- Joins a welding station's base plate to a levelling foot. One stands at each corner, 300 mm from the plate's centre in both directions.
- Datum: the plate's underside and the foot's axis.
- Above: a steel plate 15 mm thick.
- Below: a steel shoe 84 mm square, its top face 50 mm under the datum. An M20 foot stud comes up through its middle by 30 mm, or more after levelling.
- Two steel frame tubes, 40 mm wide and 50 mm high, meet the post at right angles. Their ends stop 30 mm from the foot's axis.
- Load: 2 kN downward, when a 400 kg machine rocks on two feet.
- Dusty workshop floor; permanent joints are allowed.
- 80 a year.

The stud needs a free middle, while the load and the two frame tubes need walls round it. A short piece of square hollow section gives both.

- S235 tube, 60 × 60 × 5 mm, sawn 50 mm long. It welds readily to plate, shoe and tubes, and needs no machining.
- The 60 mm width brings its faces to the tube ends. Between the rounded corners each face is flat for 45 mm, so a 40 mm tube seats fully.
- The 50 mm opening leaves 15 mm all round the M20 stud, which can rise through the full height.
- The section is about 1,057 mm², so 2 kN gives 1.9 MPa. Strength doesn't set the wall; 5 mm gives the welds on all sides enough metal.
- Square saw cuts at both ends set the distance between plate and shoe.

The model, in CadQuery:

```python
"""Corner post. z = 0 is its lower end, on the shoe; the datum, the plate's underside, is at z = 50."""

import cadquery as cq

POST = 60
UNDERFRAME_H = 50
BASE_WALL = 5
BASE_R = 7.5


def rounded_bar(w, h, r, length):
    return cq.Workplane("XY").rect(w, h).extrude(length).edges("|Z").fillet(r)


def box_tube(w, h, wall, r, length):
    bore = rounded_bar(w - 2 * wall, h - 2 * wall, r - wall, length)
    return rounded_bar(w, h, r, length).cut(bore)


result = box_tube(POST, POST, BASE_WALL, BASE_R, UNDERFRAME_H)
```
